A survey aircraft carries its tail on two carbon tubes, 20 mm outside and 18 mm inside. Each end is held by an M3 bolt straight across the tube, 22 mm from its end. Tightened to 0.3 N·m, that bolt pulls with about 500 N, and the thin tube would crush. We need something inside each end that prevents this.

The tail servo's lead, a bundle 2.5 mm thick, runs through the tube and past the bolt. It ends in a round connector, 6 mm in diameter and 8 mm long, which must sit level with the tube's end, so that its mate can be pushed on by hand.

The part stays in the tube for good. Damp gets in, and bare aluminium corrodes against carbon. Four ends an aircraft make 400 a year.

The bolt needs solid material round it, and the lead needs a way past. So this is a plug with an off-centre passage, turned from 6061-T6 bar and drilled.

- It is 17.8 mm in diameter, which leaves 0.1 mm all round for epoxy in the 18 mm bore. It is 30 mm long, so it reaches 8 mm past the bolt.
- The 3.2 mm bolt hole crosses the middle, 22 mm from the end.
- The passage lies 4.9 mm to one side. It starts as a seat 6.2 mm wide and 8 mm deep for the connector, then narrows to 4.5 mm for the lead. That leaves 1.05 mm of metal between lead and bolt, and 0.9 mm outside the seat.
- The step behind the seat stops the connector when its mate is pushed on.
- It is anodised, which keeps the aluminium from the carbon. A small chamfer leads it into the tube.

The model, in OpenSCAD:

```openscad
// Boom ferrule. Solid round the bolt, which would crush the bare tube; the servo's lead and its connector lie beside it.

$fn = 96;
eps = 0.01;

PLAY = 0.2;
BOOM = 20;
BOOM_BOLT = 22;
FERRULE = [17.8, 30];
FERRULE_WAY = 4.5;
BOOM_PLUG = [6, 8];
BOOM_PLUG_X = -4.9;  // the plugs lie beside the bolt

CHAMFER = 0.4;

seat = (BOOM_PLUG[0] + PLAY) / 2;
way = FERRULE_WAY / 2;

module body() {
    r = FERRULE[0] / 2;
    h = FERRULE[1];
    rotate_extrude()
        polygon([[0, 0], [r, 0], [r, h - CHAMFER], [r - CHAMFER, h], [0, h]]);
}

module plug_way() {
    rotate_extrude()
        polygon([
            [0, -eps],
            [seat, -eps],
            [seat, BOOM_PLUG[1]],
            [way, BOOM_PLUG[1] + (seat - way) / tan(59)],
            [way, FERRULE[1] + eps],
            [0, FERRULE[1] + eps]
        ]);
}

difference() {
    body();
    translate([BOOM_PLUG_X, 0, 0])
        plug_way();
    translate([0, 0, BOOM_BOLT])
        rotate([90, 0, 0])
            cylinder(r = 1.6, h = BOOM, center = true);
}
```
